The gripper's frame joins its round actuator to the rail on which two jaws slide. Datum: the crank axis and the actuator's front face, z = 0; x runs along the rail.

- Actuator: 53 mm across, six M3 threads on a 47 mm circle, from 0°
- Shaft seal: 37 mm outside, 4 thick, on the axis
- Crank: z = 5 to 8, tip radius 34.7, flanks tangent to a 33 mm hub and 10 mm ends at radius 30; must stop at 29.5° and 150.5° from x
- Rail: 7 wide, 165 long, underside at z = 15.5, with M3 threads open below at 15 mm pitch from its centre
- Carriages: 17 wide, outer ends reach x = ±75.4, and must not run off
- Link pins' heads pass above z = 10.6, from 11.5 mm beside the rail's centreline outward
- Links and their bearings pass above z = 14.4, from 8.8 mm beside this centreline outward
- Two 2 mm cables need clips underneath
- Load: 40 N along x at z = 83
- At most 190 long; 300 a year

Rail height, crank stops and actuator bolts all depend on each other, so one piece of 6061 carries them, with both rail seats, the stops and the bolt circle milled in one set-up.

The plate is 5 mm thick and 172 mm long. It is 66 mm wide over the actuator and narrows to 20 mm at the ends to save mass. The seats begin at x = 36, just outside the crank's sweep. Their sides slope up to an 8 mm ridge, which supports the rail and leaves room for the links and pin heads.

The rail has no counterbores, so six M3 screws come from below. End blocks stand 2.6 mm beyond the carriages' travel, and a 10 mm wide notch in each takes the rail's end.

The stops are 3 mm high and overlap the crank by 2 mm. Their faces lie along its flanks, so they meet on a surface and not on an edge. A 1 mm deep recess centres the plate on the actuator.

CAD program (FreeCAD, mm):

```python
"""Base plate. Here z = 0 is the actuator's rear face; the front face, the brief's datum, is at z = 41."""

import math
import FreeCAD as App
import Part
from FreeCAD import Vector

SLIP = 0.03  # play at pilots and dowels
LEAD_IN = 0.3
CLEAR = {1.6: 1.8, 2: 2.4, 2.5: 2.9, 3: 3.4}
BUTTON_BORE_D = 6.2  # counterbore for M3, ISO 7380
CRANK_R = 30
OPEN_ANGLE = 30
STOP_MARGIN = 0.5  # degrees from the controller's limits to the stops
HOUSING_D, HOUSING_TOP = 53, 41
MOUNT_R = 23.5
MOUNT_COUNT = 6
FINGER_CLAMP_X, FINGER_CLAMP_INSET, FINGER_CLAMP_DEPTH = 36, 3.5, 4.2  # screws under the plate's far edge
SEAL_OD = 37
PLATE_L, PLATE_END_W, PLATE_R = 172, 20, 33
PLATE_Z, PLATE_T, PLATE_HOLE_D = 40, 5, SEAL_OD
PLATE_TOP = PLATE_Z + PLATE_T
MOUNT_BORE_DEPTH = 2.3
SEAT_X, SEAT_W, SEAT_SHOULDER, SEAT_SLOPE, SEAT_TOP = 36, 8, 52, 30, 56.5
BLOCK_L, BLOCK_TOP, NOTCH_W, NOTCH_L = 8, 63, 10, 5
NOTCH_R = 1.6
STOP_X, STOP_H, STOP_W, STOP_TIP = (24, 30.5), 3, 21, 1.5
RAIL_SCREW_XS, RAIL_BORE_DEPTH = (-75, -60, -45, 45, 60, 75), 4.5  # the screws come from below
CRANK_HUB_D = 33
CRANK_POST_D = 10


def polar(r, angle):
    return (r * math.cos(math.radians(angle)), r * math.sin(math.radians(angle)))


def tangent_point(point, centre, r, side):
    """Where a line from point touches the circle; side 1 is anticlockwise of the point."""
    dx, dy = point[0] - centre[0], point[1] - centre[1]
    x, y = polar(r, math.degrees(math.atan2(dy, dx) + side * math.acos(r / math.hypot(dx, dy))))
    return (centre[0] + x, centre[1] + y)


def prism(points, direction):
    return Part.Face(Part.makePolygon(points + points[:1])).extrude(direction)


C = LEAD_IN
MOUNT_AT = [polar(MOUNT_R, 360 * k / MOUNT_COUNT) for k in range(MOUNT_COUNT)]
HALF_L, BLOCK_X = PLATE_L / 2, PLATE_L / 2 - BLOCK_L
SEAT_RIDGE = SEAT_SHOULDER + (PLATE_END_W - SEAT_W) / 2 * math.tan(math.radians(SEAT_SLOPE))
CRANK_TAPER = math.degrees(math.asin((CRANK_HUB_D - CRANK_POST_D) / 2 / CRANK_R))


def stop_face_y(x):
    """The face of a stop lies along the crank's flank at the end of the stroke."""
    angle = math.radians(OPEN_ANGLE - STOP_MARGIN + CRANK_TAPER)
    return (x * math.sin(angle) - CRANK_HUB_D / 2) / math.cos(angle)


PLATE_CORNER = (HALF_L, PLATE_END_W / 2)
PLATE_TOUCH = tangent_point(PLATE_CORNER, (0, 0), PLATE_R, 1)
EDGE_ANGLE = math.degrees(math.atan2(PLATE_TOUCH[1], PLATE_TOUCH[0]))  # of the normal to the far right edge
FINGER_CLAMP_Y = (PLATE_R - FINGER_CLAMP_INSET - polar(FINGER_CLAMP_X, EDGE_ANGLE)[0]) / math.sin(math.radians(EDGE_ANGLE))
FINGER_CLAMP_AT = [(way * FINGER_CLAMP_X, FINGER_CLAMP_Y) for way in (1, -1)]

(cx, cy), (tx, ty), tip_x = PLATE_CORNER, PLATE_TOUCH, STOP_X[1] - STOP_TIP

# the diamond
right = Part.makePolygon([Vector(x, y, PLATE_Z) for x, y in ((tx, -ty), (cx, -cy), (cx, cy), (tx, ty))])
far = Part.Arc(Vector(tx, ty, PLATE_Z), Vector(0, PLATE_R, PLATE_Z), Vector(-tx, ty, PLATE_Z)).toShape()
left = Part.makePolygon([Vector(x, y, PLATE_Z) for x, y in ((-tx, ty), (-cx, cy), (-cx, -cy), (-tx, -ty))])
near = Part.Arc(Vector(-tx, -ty, PLATE_Z), Vector(0, -PLATE_R, PLATE_Z), Vector(tx, -ty, PLATE_Z)).toShape()
outline = Part.Wire(right.Edges + [far] + left.Edges + [near])
plate = Part.Face(outline).extrude(Vector(0, 0, PLATE_T))

# rail seat
half = [(PLATE_END_W / 2, PLATE_TOP), (PLATE_END_W / 2, SEAT_SHOULDER), (SEAT_W / 2, SEAT_RIDGE), (SEAT_W / 2, SEAT_TOP)]
profile = half + [(-y, z) for y, z in reversed(half)]
seat = prism([Vector(SEAT_X, y, z) for y, z in profile], Vector(BLOCK_X - SEAT_X, 0, 0))

# end block
block = Part.makeBox(BLOCK_L, PLATE_END_W, BLOCK_TOP - PLATE_TOP, Vector(BLOCK_X, -PLATE_END_W / 2, PLATE_TOP))

# notch round the rail's end
notch = Part.makeBox(2 * NOTCH_L, NOTCH_W, BLOCK_TOP - SEAT_TOP, Vector(BLOCK_X - NOTCH_L, -NOTCH_W / 2, SEAT_TOP))
notch = notch.makeFillet(NOTCH_R, [e for e in notch.Edges if e.BoundBox.ZLength > 1 and e.BoundBox.XLength < 0.1 and e.BoundBox.YLength < 0.1])
block = block.cut(notch)

# crank stop
half = [(STOP_X[1], STOP_W / 2 - STOP_TIP / 2), (tip_x, stop_face_y(tip_x)), (STOP_X[0], stop_face_y(STOP_X[0]))]
profile = half + [(x, -y) for x, y in reversed(half)]
stop = prism([Vector(x, y, PLATE_TOP) for x, y in profile], Vector(0, 0, STOP_H))

side = [seat, block, stop]
other_side = [s.mirror(Vector(0, 0, 0), Vector(1, 0, 0)) for s in side]
plate = plate.multiFuse(side + other_side).removeSplitter()

# pilot for the housing
holes = [Part.makeCylinder(HOUSING_D / 2 + SLIP, HOUSING_TOP - PLATE_Z, Vector(0, 0, PLATE_Z))]
for x, y in FINGER_CLAMP_AT:  # M2
    holes.append(Part.makeCylinder(2 / 2, FINGER_CLAMP_DEPTH, Vector(x, y, PLATE_Z)))
# seat for the G 30 x 37 x 4 seal
holes.append(Part.makeCylinder(PLATE_HOLE_D / 2, PLATE_T, Vector(0, 0, PLATE_Z)))
holes.append(Part.makeCone(PLATE_HOLE_D / 2, PLATE_HOLE_D / 2 + C, C, Vector(0, 0, PLATE_TOP - C)))
for x, y in MOUNT_AT:  # the counterbores also clear the crank stops
    bore_z = PLATE_TOP - MOUNT_BORE_DEPTH
    holes.append(Part.makeCylinder(CLEAR[3] / 2, PLATE_T, Vector(x, y, PLATE_Z)))
    holes.append(Part.makeCylinder(BUTTON_BORE_D / 2, BLOCK_TOP - bore_z, Vector(x, y, bore_z)))
for x in RAIL_SCREW_XS:  # for the size 7 rail
    holes.append(Part.makeCylinder(CLEAR[3] / 2, BLOCK_TOP - PLATE_Z, Vector(x, 0, PLATE_Z)))
    holes.append(Part.makeCylinder(BUTTON_BORE_D / 2, RAIL_BORE_DEPTH, Vector(x, 0, PLATE_Z)))
for hole in holes:
    plate = plate.cut(hole)

result = plate.removeSplitter()
Part.show(result)
```
